- A spring-shut flap covers a vehicle charging socket outdoors. This ring sits in the flap and keeps rain and dust out of the socket's well, to IP54 with no plug in.
- Datum: socket axis on the socket's flat rim, z outward, flap shut.
- Flap: a round groove between radii 23.6 and 25.2 mm, open at z 3.5, floor at z 8.9. It narrows to 1.4 mm at the floor, whose corners have 0.6 mm radii. The ring must stay in it without glue.
- Rim: flat from radius 27.1 to 48 mm. A drain groove, 3 mm wide, crosses it at the bottom and stays open.
- Closing force: only about 1 N at the socket's axis. The flap swings about a pin 36 mm above that axis.
- Must stay supple from -30 to +50 °C, in sun.
- 2,000 a year.

With 1 N to close it, the flap cannot squash a solid ring, so a thin lip does the sealing. Silicone stays supple at -30 °C; the ring is compression moulded in one piece.

- **Lip:** about 0.6 mm thick, it slopes outward to radius 28.4 and would reach 0.6 mm below the rim, which bends it back. As a plain strip, with a modulus of 2 MPa, it asks for 2 x 0.6³ / (4 x 3.7³) x 0.6 x 176 = 0.2 N. It lands outside the well's edge at 27.1 mm.
- **Collar:** 2 mm thick in a 1.6 mm groove, so it is squeezed by 20% at the opening and holds by friction.
- **Spare depth:** silicone gives way but does not shrink. The 3.9 mm of collar in the groove grows to 2 x 3.9 / 1.5 = 5.2 mm, and the groove, less its corner radii, has room for 5.3 mm.

The part in OpenSCAD (millimetres):

```openscad
// Flap seal. A collar pressed into the flap's groove, with a lip that lies on the socket's rim.
// The origin is on the socket's axis, 12.5 mm behind the rim; z points outward.

$fn = 192;

rim_h = 12.5;
seal_groove = [23.6, 25.2];
seal_bore = seal_groove[0] - 0.2;  // squeezed by 20%, its collar fills the groove to the floor; the rim bends its thin lip back
seal_lip_h = rim_h - 0.6;
seal_profile = [
    for (p = [[0, 1.9], [0.8, 1.9], [4.3, 0], [5, 0], [5, 0.3], [2, 1.9], [2, 8], [0, 8]])
        [seal_bore + p[0], seal_lip_h + p[1]]
];

module seal() {
    rotate_extrude()
        polygon(seal_profile);
}

seal();
```
